In a fluorescence reader a wheel carries five filter sets, 72° apart on a 45 mm radius. This holder positions the two glasses of one set in front of a third that sits in the wheel.

Datum: the third glass's centre on the wheel's face; x outward from the hub, z away from the wheel.

- Excitation filter, 25 x 25 x 2 mm: upright, facing outward, centred at z = 15.
- Dichroic mirror, 25 x 35.6 x 1 mm: at 45° through x = 0, z = 15, sending light from outside away along +z.
- Light returning along -z must reach the 25 mm glass in the wheel. That glass lies loose in its seat, and the holder keeps it there.
- Both glasses are glued.
- M3 threads in the wheel: x = 4, y = ±20.
- A fixed tube ends at x = 24. A shutter blade swings across its end, at x = 21 to 23, and must clear as the wheel turns.
- Warm air near a 75 W lamp.
- Five per instrument, 6,000 a year.

With 6,000 a year, all alike, a mould pays and gives the 45° seat without machining. Glass-filled PBT stays stiff when warm, and in black it absorbs stray light.

The body is an open box, 31.6 x 30 mm and 29 high, with walls of about 2 mm. Its cavity and side window open towards +z with 0.6° of draft, so a plain two-part mould is enough. Inside, the side walls carry two ledges at 45°, each 1.7 mm wide; below these the side walls are solid, up to 4 mm thick. At the bottom they stand 22 mm apart, so they overlap the loose 25 mm glass by 1.5 mm on either side and keep it in its seat. The dichroic drops in from above and lies on them by its edges, leaving the middle clear.

The excitation filter stays outside the box, glued against its outer wall over a 21 mm wide opening. It stands on a small shelf 2.5 mm high, which centres the 25 mm glass at z = 15. As the wheel turns, the shelf's corners reach x = 19.2 and pass the shutter blade by 1.8 mm.

A 10 x 50 mm foot, also 2.5 mm thick, takes the two screws outside the box, where a driver reaches them straight from above.

CAD program (FreeCAD, mm):

```python
"""Filter cube."""

from math import radians, sqrt, tan

import FreeCAD as App
import Part
from FreeCAD import Vector

FINE_DRAFT = 0.6
FILTER = 25
CUBE_MID = 15
UP = Vector(0, 0, 1)
DOWN = Vector(0, 0, -1)

CUBE_SCREWS = [Vector(4, -20, 2.5), Vector(4, 20, 2.5)]


def rounded(w, l, r, z=0):
    """The outline of a rectangle with round corners, at z."""
    x, y = w / 2 - r, l / 2 - r
    corners = [(x, y, 0), (-x, y, 90), (-x, -y, 180), (x, -y, 270)]
    arcs = [Part.makeCircle(r, Vector(cx, cy, z), UP, a, a + 90) for cx, cy, a in corners]
    edges = []
    for arc, following in zip(arcs, arcs[1:] + arcs[:1]):
        start = arc.valueAt(arc.LastParameter)
        end = following.valueAt(following.FirstParameter)
        edges += [arc, Part.makeLine(start, end)]
    return Part.Wire(edges)


def pocket(w, l, z0, z1):
    """A rectangle at z0, taken down to z1; draft narrows it on the way."""
    d = (z0 - z1) * tan(radians(FINE_DRAFT))
    x, y = w / 2, l / 2
    # makeWedge tapers along y, so it is stood up afterwards
    wedge = Part.makeWedge(-x + d, z1, -y + d, -y, -x, x - d, z0, y - d, y, x)
    return wedge.rotated(Vector(0, 0, 0), Vector(1, 0, 0), 90)


foot, top = CUBE_MID - FILTER / 2, 29

inset = top * tan(radians(FINE_DRAFT))
body = Part.makeLoft([
    rounded(31.6, 30, 1.5),
    rounded(31.6 - 2 * inset, 30 - 2 * inset, 1.5 - inset, top),
], True, True)
flange = Part.Face(rounded(10, 50, 3)).extrude(Vector(0, 0, foot))
flange.translate(Vector(4, 0, 0))
# the excitation filter stands here
ledge = Part.makeBox(6, FILTER, foot, Vector(15 - 6 / 2, -FILTER / 2, 0))
cube = body.multiFuse([flange, ledge]).removeSplitter()

# the dichroic lies on two ledges at 45 degrees
level = CUBE_MID - sqrt(2)  # height at x = 0 of the ledges' plane, 1 mm below the middle square to the slope
above = Part.Face(Part.makePolygon([
    Vector(-20, -20, level + 20),
    Vector(20, -20, level - 20),
    Vector(20, -20, level + 20),
    Vector(-20, -20, level + 20),
])).extrude(Vector(0, 40, 0))
cube = cube.cut(pocket(27.6, 26, top, 0).common(above))

cube = cube.cut(pocket(27.6, 22.6, top, 0))
cube = cube.cut(pocket(8, 21, top, foot + 2).translated(Vector(15, 0, 0)))
for place in CUBE_SCREWS:
    cube = cube.cut(Part.makeCylinder(3.4 / 2, 7, place, DOWN))

result = cube.removeSplitter()
Part.show(result)
```
